- A pair of these cheeks turns a switch's main shaft when a link pulls on the pin between them.
- Shaft end: 19 mm square, corners on a 25 mm circle, 21.5 mm long. A washer clamps both cheeks and a 12 mm spacer ring against a collar.
- Link pin: 9.94 mm in diameter, 50 mm from the shaft's axis, on a line square to one flat. Between its head and its clip it has 22.3 mm for both cheeks and the 12 mm gap.
- The link pulls with up to 6.2 kN, shared by the two cheeks and almost square to them (310 N·m / 0.05 m).
- Swing: 54°.
- With the switch open, a lever in the same plane passes 25 mm from the shaft's axis.
- Dusty indoor air; pivots are greased.
- 4,000 a year, two per switch.

Each cheek has to pass 3.1 kN from a pin to a square, in its own plane. A laser-cut plate of S355, zinc plated, does that without machining except for one reamed hole.

The stack sets the thickness. Two 5 mm cheeks and the spacer make 22 mm: longer than the 21.5 mm square, so the washer grips them, and shorter than the 22.3 mm on the pin.

The hole is 19.15 mm square with its corners cut to a 25.2 mm circle, to match the shaft. Round it the eye has a radius of 22 mm, which leaves about 3 mm to the passing lever. Straight flanks run from there to an 11 mm radius at the pin, where the bending moment has died away. Beside the square the stress is 3,100 N × 41 mm / 1,297 mm³ = 98 MPa.

The pin's hole is reamed to 10 mm for a close running fit, and the pin presses on it with 3,100 / (10 × 5) = 62 MPa.

The model, in FreeCAD:

```python
"""Shaft crank."""

import math

import FreeCAD as App
import Part
from FreeCAD import Vector

O = Vector(0, 0, 0)
PLATE = 5
SHAFT_D = 25
CRANK_R = 50
BIG_SQUARE = 19


def polar(at, r, angle):
    return at + Vector(r * math.cos(math.radians(angle)), r * math.sin(math.radians(angle)), 0)


def bearing(a, b):
    return math.degrees(math.atan2(b.y - a.y, b.x - a.x))


def arm(a, ra, b, rb):
    """Draws two eyes and the tangents between them."""
    lean = math.degrees(math.acos((ra - rb) / a.distanceToPoint(b)))
    left, right = bearing(a, b) + lean, bearing(a, b) - lean
    outline = [
        Part.Arc(polar(a, ra, left), polar(a, -ra, bearing(a, b)), polar(a, ra, right)),
        Part.LineSegment(polar(a, ra, right), polar(b, rb, right)),
        Part.Arc(polar(b, rb, right), polar(b, rb, bearing(a, b)), polar(b, rb, left)),
        Part.LineSegment(polar(b, rb, left), polar(a, ra, left)),
    ]
    wire = Part.Wire([curve.toShape() for curve in outline])
    return Part.Face(wire).extrude(Vector(0, 0, PLATE))


def square_hole(across, d):
    """The hole for a square that is milled on a shaft of diameter d."""
    side = across + 0.15
    square = Part.makeBox(side, side, PLATE, Vector(-side / 2, -side / 2, 0))
    return square.common(Part.makeCylinder(d / 2 + 0.1, PLATE))


pin = Vector(CRANK_R, 0, 0)
cheek = arm(O, 22, pin, 11)
cheek = cheek.cut(square_hole(BIG_SQUARE, SHAFT_D))
cheek = cheek.cut(Part.makeCylinder(10 / 2, PLATE, pin))

result = cheek
Part.show(result)
```
